The drive unit of a gearshift robot is clamped to a hollow beam by one M10 stud that passes right through it. Something inside the beam has to carry the clamping force, or the walls fold inward.

- Beam: aluminium box section, 37.95 mm high and 82.4 mm wide inside, walls 3.25 mm.
- Both walls have an 11 mm slot, one above the other, along which the stud is moved to set the reach.
- Clamping force: 2.5 kN. With the stud loose, the part must slide along with it.
- The stud is put in from above, blind, and must find its way through.
- A separate springy holder will be made to suit the outside and keep the part under the slot.
- Quantity: 30 a year.

A plain tube does this, turned from 6061 bar. It is 29 mm across, so it bridges the 11 mm slot with 9 mm of bearing on each side. The upper end, with its chamfer and funnel, still has about 240 mm² on the wall: 2.5 kN gives 10 MPa.

The length decides whether it works. At 37.8 mm it is 0.15 mm shorter than the space, so it slides when the stud is loose, and the walls close on it after a very small bend. It is faced to suit the actual tube.

The bore is 10.5 mm, free on the M10 stud. At the top it opens to a 16 mm funnel, which catches the stud's end when nobody can see it. A 1 mm chamfer runs round the upper outside edge.

The part in OpenSCAD (millimetres):

```openscad
// Crush spacer. Rides on the M10 stud inside the beam, and carries its clamping force from wall to wall

$fn = 96;

BEAM_H = 44.45;
BEAM_WALL = 3.25;
CRUSH_SPACER = [29, 10.5, BEAM_H - 2 * BEAM_WALL - 0.15];  // outside, bore, length; faced to suit the tube
CRUSH_FUNNEL_D = 16;
WASHER_CHAMFER = 1;

module knob_washer(d, bore, thickness, funnel) {
    rotate_extrude()
        polygon([
            [bore / 2, 0],
            [d / 2, 0],
            [d / 2, thickness - WASHER_CHAMFER],
            [d / 2 - WASHER_CHAMFER, thickness],
            [funnel / 2, thickness],
            [bore / 2, thickness - (funnel - bore) / 2]
        ]);
}

knob_washer(CRUSH_SPACER[0], CRUSH_SPACER[1], CRUSH_SPACER[2], CRUSH_FUNNEL_D);
```
